This part holds a bought gear motor between the two upright body plates of a small indoor toy, 26.3 mm apart, and also carries the toy's front end. Measured from the front plate's inner face, the motor's centreline and the height of its output axle, the gearbox is 18.6 mm wide and lies 2 to 24.3 mm deep, with two 3 mm cross holes 19.8 mm up at depths of 4.4 and 21.9 mm; two countersunk 2.3 mm screws with 4.2 mm heads run forward through the front plate at ±7.5 mm, 23 mm up, and, seen from behind, two 2.3 mm tapping screws come through the rear plate 12.5 mm right, 28 mm up, and 12.5 mm left, 13 mm up. It takes the motor's stall torque of 39 mN m and a 1.5 N lift 111 mm ahead of the front plate's outer face, and 50,000 are needed a year.

The gearbox can only be held from its sides, so the part is a U: a 2 mm web on the front plate and two 2.4 mm cheeks that run back to the rear plate. They also set the plates' distance. ABS is moulded, with half a degree of draft inside and slides for the cheeks' outsides.

M2.5 bolts pass through cheeks and gearbox. One cheek is countersunk and the other has hexagonal traps, 5.2 mm across flats, so no spanner is needed. The stall torque puts 39 N mm / 17.5 mm = 2.2 N on each bolt. The lift puts about 1.5 × 135 / 17.5 = 12 N on the front one.

The front screws lie flush in the web, because the gearbox sits right against it. Above the bolts the U widens to 9.8 mm from the middle, so that their heads pass. The rear screws fall outside the cheeks, so each gets a boss, 5.4 mm across, with a 1.8 mm pilot 5.4 mm deep. Sloped gussets join bosses and web to the cheeks.

CAD program (CadQuery, mm):

```python
"""Motor bracket. Its web lies on the front plate at Z = 0; the cheeks run back to the rear plate. +X is the nuts' side."""

import math

import cadquery as cq

FINE_DRAFT = 0.5
LEAD_IN = 0.3
GRID = 5
SCREW_PILOT = 1.8
SCREW_CLEAR = 2.5
SUNK_HEAD_D = 4.2
PLATE_ROWS = [5.5 * GRID - k * GRID for k in range(12)]
PLATE_COLUMNS = [0.5 * GRID, 1.5 * GRID, 2.5 * GRID, 16.5]
BAR_ROW, BAR_COLUMN = PLATE_ROWS[8], PLATE_COLUMNS[1]
TRAY_ROWS, TRAY_COLUMN = (PLATE_ROWS[7], PLATE_ROWS[10]), PLATE_COLUMNS[2]
BOX_DEPTH = 22.3
BOX_HALF = 9.3
CROSS_Z = 19.8
CROSS_HOLES = [(x, CROSS_Z) for x in (-8.75, 8.75)]
CHEEK_T, CHEEK_BOTTOM, CHEEK_TOP = 2.4, 16, 24
WEB_T, WEB_TOP, GUSSET_L = 2, 27, 6
REAR_BOSS_D, REAR_BOSS_L, REAR_PILOT_L = 5.4, 6.6, 5.4
BOLT_HEAD_D = 5.6
BOLT_CLEAR = 2.7
NUT_FLATS, NUT_H, NUT_WALL, NUT_SEAT = 5, 2, 1.1, BOX_HALF + 1.8
BAR_Z = 23
PLATE_Z = BAR_Z - BAR_ROW
PLATE_Y = BOX_DEPTH / 2 + WEB_T
REAR_SCREWS = [(side * TRAY_COLUMN, PLATE_Z + row) for side, row in zip((1, -1), TRAY_ROWS)]  # as seen from behind


def bracket_room():
    """The drafted inside of the U. It widens above the bolts, where the heads of the front screws pass."""
    side = [(BOX_HALF, 0), (BOX_HALF, BAR_Z - 1.4), (BAR_COLUMN + SUNK_HEAD_D / 2 + 0.2, BAR_Z - 0.6), (BAR_COLUMN + SUNK_HEAD_D / 2 + 0.2, 2 * BAR_Z)]
    points = side + [(-x, y) for x, y in reversed(side)]
    length = 2 * PLATE_Y
    front = cq.Wire.makePolygon([cq.Vector(x, y, WEB_T) for x, y in points], close=True)
    back = front.offset2D(length * math.tan(math.radians(FINE_DRAFT)), "intersection")[0]
    return cq.Workplane(obj=cq.Solid.makeLoft([front, back.translate(cq.Vector(0, 0, length))]))


def nut_prisms(flats):
    """A hexagonal prism at each bolt, with corners towards +Z and -Z."""
    radius = flats / 2 / math.cos(math.radians(30))
    angles = [math.radians(30 + 60 * k) for k in range(6)]
    prism = (
        cq.Workplane("YZ")
        .workplane(offset=NUT_SEAT)
        .polyline([(radius * math.cos(a), radius * math.sin(a)) for a in angles])
        .close()
        .extrude(NUT_H)
    )
    prisms = cq.Workplane("XY")
    for z, y in bolts:
        prisms = prisms.add(prism.translate((0, y, z)))
    return prisms.combine()


depth, outer = 2 * PLATE_Y, BOX_HALF + CHEEK_T
bolts = [(PLATE_Y + y, CROSS_Z) for y, _ in CROSS_HOLES]
rear = cq.Workplane("XY").workplane(offset=depth)

# Web
bracket = cq.Workplane("XY", origin=(0, (WEB_TOP + CHEEK_BOTTOM) / 2, 0)).box(
    2 * outer, WEB_TOP - CHEEK_BOTTOM, WEB_T, centered=(True, True, False)
)

# Cheeks, each with a boss for one screw through the rear plate
for x, y in REAR_SCREWS:
    side = 1 if x > 0 else -1
    root, edge = (CHEEK_TOP, y + REAR_BOSS_D / 2) if y > CROSS_Z else (CHEEK_BOTTOM, y - REAR_BOSS_D / 2)
    inside = cq.Workplane("YZ").workplane(offset=side * BOX_HALF)
    cheek = (
        inside.polyline([(CHEEK_BOTTOM, 0), (WEB_TOP, 0), (WEB_TOP, WEB_T), (CHEEK_TOP, WEB_T + GUSSET_L), (CHEEK_TOP, depth), (CHEEK_BOTTOM, depth)])
        .close()
        .extrude(side * CHEEK_T)
    )
    lobe = (
        inside.polyline([(root, depth), (edge, depth), (edge, depth - REAR_BOSS_L), (root, depth - REAR_BOSS_L - GUSSET_L)])
        .close()
        .extrude(side * CHEEK_T)
    )
    boss = rear.center(x, y).circle(REAR_BOSS_D / 2).extrude(-REAR_BOSS_L)
    neck = (
        rear.center((x + side * BOX_HALF) / 2, y)
        .rect(abs(x) - BOX_HALF, REAR_BOSS_D)
        .extrude(-REAR_BOSS_L)
    )
    bracket = (
        bracket.union(cheek)
        .union(lobe)
        .union(boss)
        .union(neck)
        .copyWorkplane(rear)
        .pushPoints([(x, y)])
        .cskHole(SCREW_PILOT, SCREW_PILOT + 2 * LEAD_IN, 90, depth=REAR_PILOT_L)
    )
bracket = bracket.cut(bracket_room())

# Bolt holes: countersunk in one cheek, with traps for the nuts on the other
bracket = (
    bracket.union(nut_prisms(NUT_FLATS + 0.2 + 2 * NUT_WALL))
    .cut(nut_prisms(NUT_FLATS + 0.2))
    .copyWorkplane(cq.Workplane("ZY").workplane(offset=outer))
    .pushPoints(bolts)
    .cskHole(BOLT_CLEAR, BOLT_HEAD_D, 90)
)

# The front screws lie flush in the web
bracket = (
    bracket.copyWorkplane(cq.Workplane("XY").workplane(offset=WEB_T))
    .pushPoints([(side * BAR_COLUMN, BAR_Z) for side in (-1, 1)])
    .cskHole(SCREW_CLEAR, SUNK_HEAD_D + 0.2, 90, depth=WEB_T)
)

result = bracket
```
